The drone's rear hatch needs something at its front edge that keeps it from flying off and from sliding forward more than 1 mm. Magnets along the sides do most of the holding, so allow 10 N upward here.

Datum: the edge of the body shell on the centre line, at the shell's outer face. The shell is 0.7 mm thick and lies forward of that edge; behind it is open. The hatch's underside lies 0.9 mm above the shell. Both are slightly curved, and slope down to the rear by about 16° here. The hatch goes on by pressing it straight down.

It is seldom opened, and only from the front bay. A screwdriver comes through a 6 mm hole in a plywood frame, 8.5 mm forward of the datum and 7 mm below it, and pushes backward. We need 150 a year.

A barb that hooks 1.4 mm under the shell's edge holds 10 N easily. The question is how it bends out of the way. A single straight leg 2.5 mm thick and 13 mm long would be strained by 3 x 2.5 x 1.4 / (2 x 13²), about 3%, at each closing. I fold the spring into a U, so both legs and the bend share the movement, and the strain falls to about 0.8%.

It is printed in PA12, with the spring's profile lying along the layers, because a leg built up across them would tend to split. The spring is 16 mm wide. Its front leg stands in line with the screwdriver hole, and pushing it back frees the barb.

Two shoulders, 3 mm wide, flank the spring and stop 0.5 mm from the shell's edge, so the hatch's sliding presses the spring back by 0.2 mm at most. A 20 x 17 mm pad gives the glue its area under the hatch.

The part in build123d (millimetres):

```python
"""Front clip. A screwdriver frees it from the front bay, through a hole in the bay frame.

It is drawn where it sits in the aircraft, with x to the right, y forward and z up. The brief's datum lies at (0, -455, 319.6).
"""

import functools
import math
from build123d import *

SKIN = 0.7
BOND = 0.1
SWEEP = math.tan(math.radians(23))
NOSE_ROUND, NOSE_POINT, LEAD_BACK = 15, 0.12, 4
CREASE_X, NOTCH_X, ROOT_X, KINK_X, END_X = 99, 193, 395, 985, 1318
TIP_Z = 221
STATIONS = {0: (235, -660, 236, 108, 68), CREASE_X: (249, -631, 240, 92, 70), NOTCH_X: (258, -506, 240, 44, 17),
            ROOT_X: (263, -508, 238, 38, 11), KINK_X: (269, -663, 263, 22, 9), END_X: (TIP_Z, -732, TIP_Z, 9, 9)}
HUMP = ((1.5, 3.4, 3.0), (1.6, 3.6, 3.0))
FOIL = ((3.3, 2.2, 1.5), (3.8, 1.8, 2.6))
KINK_FOIL = ((3.3, 2.0, 0.3), (3.8, 3.6, 5.5))
TIP_FOIL = ((3.1, 2.5, 2.6), (3.1, 2.5, 2.6))
SHAPES = {0: HUMP, CREASE_X: HUMP, NOTCH_X: FOIL, ROOT_X: FOIL, KINK_X: KINK_FOIL, END_X: TIP_FOIL}
CROWN = tuple(CREASE_X * k / 9 for k in range(-9, 10))
BLEND = tuple(NOTCH_X + 4.5 * k for k in range(-2, 3))
FLANK = tuple(CREASE_X + (BLEND[0] - CREASE_X) * k / 5 for k in range(6))
SEAL_T = 0.9
BAY_X, BRIDGE = 108, (-438, -455)  # half the width of the bay, and the strip between the openings
FRONT_OPENING = [(96, BRIDGE[0], 4), (BAY_X, -429, 4), (BAY_X, -104, 6), (0, -48, 50)]
REAR_OPENING = [(BAY_X, BRIDGE[1], 6), (BAY_X, -530, 20), (94, -582, 8), (0, -623, 110)]
CATCH_W, CATCH_T, CATCH_REACH, BARB = 16, 2.5, 9, 1.4
HATCH_PLAY = 0.5


def mix(a, b, s):
    return a + (b - a) * s


def between(x):
    """Leading edge, trailing edge, and the weights of the upper and the lower curve, between two stations."""
    xs = list(STATIONS)
    k = min(sum(x > v for v in xs[1:]), len(xs) - 2)
    a, b = xs[k], xs[k + 1]
    s = swell = (x - a) / (b - a)
    lead = -SWEEP * x - LEAD_BACK
    if k == 0:
        s = (math.hypot(x, NOSE_ROUND) - NOSE_ROUND) / (math.hypot(b, NOSE_ROUND) - NOSE_ROUND)
        lead, swell = (-SWEEP * b - LEAD_BACK) * s, s * mix(0.6, 1, s)
    elif k == 1:
        swell = s * mix(1.7, 1, s)
    weights = [mix(STATIONS[a][3 + i] * p, STATIONS[b][3 + i] * q, swell) for i in (0, 1) for p, q in zip(SHAPES[a][i], SHAPES[b][i])]
    return [lead, *(mix(p, q, s) for p, q in zip(STATIONS[a][:3], STATIONS[b][:3])), *weights]


@functools.cache
def station(x):
    """The section at x. The body's flank runs out into the wing in a blend."""
    x = abs(x)
    row = between(x)
    if BLEND[0] < x < BLEND[-1]:
        s = (x - BLEND[0]) / (BLEND[-1] - BLEND[0])
        row = [mix(mix(a, b, s), mix(b, c, s), s) for a, b, c in zip(between(BLEND[0]), between(NOTCH_X), between(BLEND[-1]))]
    return *row[:4], (row[4:7], row[7:])


def foil(x, t, side, depth=0.0):
    """(y, z) at a depth under the upper (side 1) or lower (-1) surface; t is 0 at the leading and 1 at the trailing edge."""
    y0, z0, y1, z1, curves = station(x)
    a, b, c = curves[side < 0]

    def inside(t):
        u = t * mix(NOSE_POINT, 1, t)
        return mix(y0, y1, u), mix(z0, z1, u) + side * t * (1 - u) * (a * (1 - u) ** 2 + 2 * b * u * (1 - u) + c * u * u)

    (y, z), (ya, za), (yb, zb) = inside(t), inside(t - 1e-4), inside(t + 1e-4)
    return y, z + side * (SKIN - depth) * math.hypot(1, (zb - za) / (yb - ya))


def level(x, y, side, depth=0.0):
    """The height of that surface over a point of the plan."""
    y0, _, y1, _, _ = station(x)
    t = (math.sqrt(NOSE_POINT ** 2 + 4 * (1 - NOSE_POINT) * (y - y0) / (y1 - y0)) - NOSE_POINT) / (2 - 2 * NOSE_POINT)
    return foil(x, t, side, depth)[1]


def curve(x, side, depth, first=0.0, last=1.0):
    return [Vector(x, *foil(x, mix(first, last, k / 24), side, depth)) for k in range(25)]


def closed(*runs):
    """A closed wire: each run of points is a spline, and straight lines join the runs."""
    edges = []
    for run, following in zip(runs, runs[1:] + runs[:1]):
        if len(run) > 1:
            edges.append(Edge.make_spline(run, parameters=list(range(len(run)))))
        edges.append(Edge.make_line(run[-1], following[0]))
    return Wire(edges)


def lofted(section, panels):
    """One solid through section(x), smooth within each panel and creased between panels."""
    parts = [Solid.make_loft([section(x) for x in xs], ruled=len(xs) == 2) for xs in panels]
    walls = [xs[0] for xs in panels[1:]]
    faces = [f for p in parts for f in p.faces() if not any(all(abs(v.X - x) < 1e-3 for v in f.vertices()) for x in walls)]
    return Solid(Shell(faces)).fix()


def across(*panels):
    """The crown, and these panels on both sides of it."""
    return [[-x for x in xs[::-1]] for xs in panels[::-1]] + [CROWN, *panels]


@functools.cache
def layer(outside, inside, side=1):
    """A layer that follows the top of the body, or its belly, between two depths."""
    return lofted(lambda x: closed(curve(x, side, outside, 0.1, 0.995), curve(x, side, inside, 0.1, 0.995)[::-1]), across(FLANK))


def contour(corners, inset=0.0):
    """A face through corners (x, y) or (x, y, radius), drawn in by inset."""
    if sum(a[0] * b[1] - a[1] * b[0] for a, b in zip(corners, [*corners[1:], corners[0]])) < 0:
        corners = corners[::-1]
    points, runs = [Vector(*c[:2]) for c in corners], []
    for k, corner in enumerate(corners):
        a, b = (points[k] - points[k - 1]).normalized(), (points[(k + 1) % len(points)] - points[k]).normalized()
        turn, radius = math.atan2(a.cross(b).Z, a.dot(b)), (*corner, 0)[2]
        inward = Vector(0, 0, 1).cross(a + b).normalized()
        p, reach = points[k] + inward * (inset / math.cos(turn / 2)), radius * abs(math.tan(turn / 2))
        runs.append([p - a * reach, p + inward * math.copysign(radius / math.cos(turn / 2) - radius, turn), p + b * reach] if reach > 1e-3 else [p])
    edges = []
    for run, following in zip(runs, runs[1:] + runs[:1]):
        edges += [Edge.make_three_point_arc(*run)] if len(run) > 1 else []
        edges += [Edge.make_line(run[-1], following[0])] if (run[-1] - following[0]).length > 1e-5 else []
    return Face(Wire(edges))


def symmetric(side):
    """Corners of a right half, and their mirror."""
    return [*side, *((-c[0], *c[1:]) for c in side[::-1] if c[0])]


def block(x0, x1, y0, y1, z0, z1, at=Location()):
    return at * Solid.make_box(abs(x1 - x0), abs(y1 - y0), abs(z1 - z0), Plane((min(x0, x1), min(y0, y1), min(z0, z1))))


def flat(*solids):
    return [s for item in solids for s in (item if isinstance(item, list) else [item])]


def join(*solids):
    for solid in flat(*solids):
        add(solid)


def prism(corners, plane, length, start=0.0):
    return Solid.extrude(plane.offset(start) * contour(corners), plane.z_dir * length)


def opening(front, inset=0.0):
    return contour(symmetric(FRONT_OPENING if front else REAR_OPENING), inset)


def hatch_pad(y0, y1, half):
    """A pad that is bonded under a hatch."""
    return layer(BOND - SEAL_T, 1.6).intersect(block(-half, half, y0, y1, 0, 400)).solids()[0]


def under_hatch(plan, depth):
    """What lies over a plan, from the hatch down to a depth."""
    return layer(BOND - SEAL_T, depth).intersect(Solid.extrude(plan, (0, 0, 400))).solids()[0]


def strip(x0, x1, y0, y1):
    return contour([(x0, y0), (x1, y0), (x1, y1), (x0, y1)])


def catch(edge, way, depth, t=CATCH_T, half=CATCH_W / 2, pad=16):
    """A U spring under a hatch, bonded on with the hatch held shut. Its barb hooks under the shell's edge, which lies toward way."""
    y = lambda back: edge - way * back
    top, root = min(level(0, y(back), 1, SKIN) for back in (0, -BARB)) - 0.15, y(CATCH_REACH)
    low = min(top, level(0, root, 1, SKIN)) - depth
    corners = [(root, level(0, root, 1, 1)), (root, low + t, 1), (y(0.3 + t), low + t, 1), (y(0.3 + t), top + 0.3), (y(0.3), top + 0.3), (y(0.3), top),
               (y(-BARB), top), (y(-BARB), top - 0.8), (y(0.3), top - 4.5), (y(0.3), low, 1 + t), (y(CATCH_REACH + t), low, 1 + t),
               (y(CATCH_REACH + t), level(0, y(CATCH_REACH + t), 1, 1))]
    with BuildPart() as spring:
        add(hatch_pad(y(CATCH_REACH - 1), y(CATCH_REACH + pad), half + 2))
        join(prism(corners, Plane.YZ, 2 * half, -half))
    return spring.part


edge = BRIDGE[1]
way = 1
depth = 14

y0, y1 = sorted((edge + way, edge - way * (CATCH_REACH + 6)))
with BuildPart() as clip:
    add(catch(edge, way, depth))
    for side in (1, -1):
        join(under_hatch((strip(side * (CATCH_W / 2 + 1), side * (CATCH_W / 2 + 4), y0, y1) & opening(False, HATCH_PLAY)).face(), 4))

result = clip.part
```
